Three shafts in a desktop printer each need a gear that slows a pinion by 3 to 1; that makes 1,200 gears a year. The pinion is brass with 20 teeth of module 0.5 and a 20 degree pressure angle, 6.5 mm wide, at a centre distance of 20.1 mm. The worst case is a stepper's full 0.14 N m at the pinion. The gear is carried by a brass hub whose knurled seat is 10.06 mm across and 5 long, against a shoulder of 18. It runs dry beside people at work, so it should be quiet.

Three times 20 gives 60 teeth, a pitch diameter of 30 and an outside of 31. I choose acetal: against brass it runs quietly without grease. Hobbing suits 1,200 a year, since a standard module 0.5 hob cuts it and no mould has to be paid off.

The pinion's 0.14 N m acts at a radius of 5 mm, so a tooth sees 28 N. At 5 mm wide the root stress is 28/(5 x 0.5 x 0.42) = 27 MPa, which acetal stands for the short moments when the motor is at its limit. The pinion is 1.5 wider, so the whole face stays in mesh.

The teeth are cut 0.06 thin. With the 0.1 extra on the centres this leaves room for plastic that swells and warms. The disc is solid, with a plain 10 mm bore pressed onto the knurl.

The model, in FreeCAD:

```python
"""Drive gear."""

import math
import FreeCAD as App
import Part
from FreeCAD import Vector


def polar(radius, angle):
    return Vector(radius * math.cos(math.radians(angle)), radius * math.sin(math.radians(angle)), 0)


MODULE, BACKLASH, WHEEL = 0.5, 0.06, 60
GEAR_W = 5
GEAR_BORE = 10


def gear_d(teeth):
    return MODULE * (teeth + 2)


def toothed(teeth):
    """A face with involute teeth of 20 degrees; one tooth stands on x."""
    pitch, pressure = MODULE * teeth / 2, math.radians(20)
    base, root, tip = pitch * math.cos(pressure), pitch - 1.25 * MODULE, pitch + MODULE + 0.05

    def half(r):
        roll = math.acos(base / r)
        return math.degrees((math.pi * MODULE / 2 - BACKLASH) / (2 * pitch) + math.tan(pressure) - pressure - math.tan(roll) + roll)

    edges = []
    for k in range(teeth):
        a, b = 360 * k / teeth, 360 * (k + 1) / teeth
        rising = [polar(r, a - half(r)) for r in (root, pitch, tip)]
        falling = [polar(r, a + half(r)) for r in (tip, pitch, root)]
        edges += [
            Part.Arc(*rising).toShape(),
            Part.LineSegment(rising[-1], falling[0]).toShape(),
            Part.Arc(*falling).toShape(),
            Part.LineSegment(falling[-1], polar(root, b - half(root))).toShape(),
        ]
    return Part.Face(Part.Wire(edges))


teeth = WHEEL
width = GEAR_W

blank = Part.makeCylinder(gear_d(teeth) / 2, width)
wheel = toothed(teeth).extrude(Vector(0, 0, width)).common(blank)
wheel = wheel.cut(Part.makeCylinder(GEAR_BORE / 2, width))

result = wheel.removeSplitter()
Part.show(result)
```
